- Closes the top of a truck's sensor pole and carries a navigation lidar above it. The lidar must stay level.
- Datum: the lower edge of a square steel box round the pole's top; heights upward.
- Box: 114.65 mm square inside, inner corners of 7 mm radius.
- Pole: 60.3 mm outside, 54.7 inside, central in the box. It ends at height 6.2, and this part rests on it.
- Four spacers, 10 mm across, stand on this part in an 88 mm square. M5 screws come up from below, with heads 5 mm high that shouldn't show under the box.
- The lidar's network cable, 5 mm thick, drops into the pole with its plug fitted.
- Weight carried: 0.8 kg. Yearly need: 300.

The part joins a round pole to a square box and gives four spacers a level seat. A flat plate is enough: S235, 4.8 mm, laser cut and welded to both. The load is tiny, and the thickness is chosen to weld well to the 2.8 mm pole.

It is 113.65 mm square with 7 mm corners, which leaves 0.5 mm on each side in the box for the weld to bridge. A steel box of this size can easily vary by 0.5 mm inside, and a plate with only 0.1 mm on each side would be 0.3 mm too wide for a small one. The box is clamped square for welding. Because the plate rests on the pole's end at height 6.2, the 5 mm screw heads stay hidden inside the box.

The middle hole is 40 mm, wide enough for a cable with its plug. It is also smaller than the pole's bore, so the plate covers the whole end of the tube. The spacer holes are 5.5 mm. They lie 62 mm from the centre, well outside the pole, which leaves room for the weld and for a key on the screws.

The model, in FreeCAD:

```python
"""Head floor. z = 0 is its upper face, 11 mm above the box's lower edge; the plate lies below it."""

import FreeCAD as App
import Part
from FreeCAD import Vector

T5 = 4.76
CLEAR = {3: 3.4, 4: 4.5, 5: 5.5, 6: 6.6, 8: 9, 10: 11}  # clearance holes
HEAD_W = 120.65
HEAD_R = 10
HEAD_WALL = 3
HEAD_GAP = 0.5  # on each side, since the box varies inside; the weld bridges it
SPACER_PITCH = 88

width = HEAD_W - 2 * (HEAD_WALL + HEAD_GAP)
floor = Part.makeBox(width, width, T5, Vector(-width / 2, -width / 2, -T5))
corners = [e for e in floor.Edges if e.BoundBox.ZLength > T5 / 2]
floor = floor.makeFillet(HEAD_R - HEAD_WALL, corners)

holes = [Part.makeCylinder(20, T5 + 2, Vector(0, 0, -T5 - 1))]
for x in (-SPACER_PITCH / 2, SPACER_PITCH / 2):
    for y in (-SPACER_PITCH / 2, SPACER_PITCH / 2):
        holes.append(Part.makeCylinder(CLEAR[5] / 2, T5 + 2, Vector(x, y, -T5 - 1)))
floor = floor.cut(holes)

result = floor
Part.show(result)
```
